A turning sleeve is wanted for the compressor end of a turbocharger's shaft. It stops the rotor from moving towards the turbine, throws off spent oil and forms the turning half of an oil seal.

- Datum: its face towards the thrust bearing, where it is also clamped against an 8.4 mm collar hub.
- Shaft: 5.015 mm, 170,000 rpm.
- Thrust bearing: a fixed bronze face with a 10 mm hole, 0.03 mm from the datum when the rotor is centred. Load up to 380 N (2.5 bar behind a 44 mm turbine wheel).
- Oil deflector: a fixed sheet 2.8 mm away at radius 8.5, with an 11 mm hole.
- Seal: a split ring, 1.2 mm wide and 0.8 mm thick radially, sprung into a fixed 10 mm bore from 5.5 to 8.3 mm.
- Compressor wheel: clamped at 9 mm.
- 20,000 a year.

Three jobs fit on one turned piece of 42CrMo4, hardened to 52 HRC because the thrust face and the ring groove both wear. Bore and ends are ground after hardening, so that the clamped stack doesn't bend the shaft.

A 17 mm flange, 2 mm thick, is the thrust face. Outside the bearing's 10 mm hole it offers π × (8.5² − 5²) = 148 mm², so 380 N presses with about 2.6 MPa before the bearing's grooves are counted. The same rim flings the oil outward and stays 0.8 mm clear of the deflector. A 0.8 mm fillet joins it to the hub.

The hub is 9.3 mm across and runs 0.35 mm clear of the seal's bore. Its groove is 1.3 mm wide and 1 mm deep: the ring stands still in the bore while the groove turns round it. The 5.04 mm bore slides over the shaft.

The model, in FreeCAD:

```python
"""Flinger sleeve."""

import FreeCAD as App
import Part
from FreeCAD import Vector

COLLAR_BORE = 5.04
COLLAR_D = 17
COLLAR_T = 2
ROOT_R = 0.8
SLEEVE_D = 9.3
SLEEVE_L = 9
COLD_GROOVE = (1.3, 1)
COLD_RING_Z = 6.2


def ring(inner_r, outer_r, z0, z1):
    outer = Part.makeCylinder(outer_r, z1 - z0, Vector(0, 0, z0))
    inner = Part.makeCylinder(inner_r, z1 - z0, Vector(0, 0, z0))
    return outer.cut(inner)


def groove(r, z, width, depth):
    return ring(r - depth, r + 1, z, z + width)


collar = Part.makeCylinder(COLLAR_D / 2, COLLAR_T)
sleeve = Part.makeCylinder(SLEEVE_D / 2, SLEEVE_L - COLLAR_T, Vector(0, 0, COLLAR_T))
body = collar.fuse(sleeve).removeSplitter()

root_edges = [
    e
    for e in body.Edges
    if isinstance(e.Curve, Part.Circle)
    and abs(e.Curve.Radius - SLEEVE_D / 2) < 1e-6
    and abs(e.Curve.Center.z - COLLAR_T) < 1e-6
]
body = body.makeFillet(ROOT_R, root_edges)

body = body.cut(Part.makeCylinder(COLLAR_BORE / 2, SLEEVE_L + 2, Vector(0, 0, -1)))
result = body.cut(groove(SLEEVE_D / 2, COLD_RING_Z, *COLD_GROOVE))
Part.show(result)
```
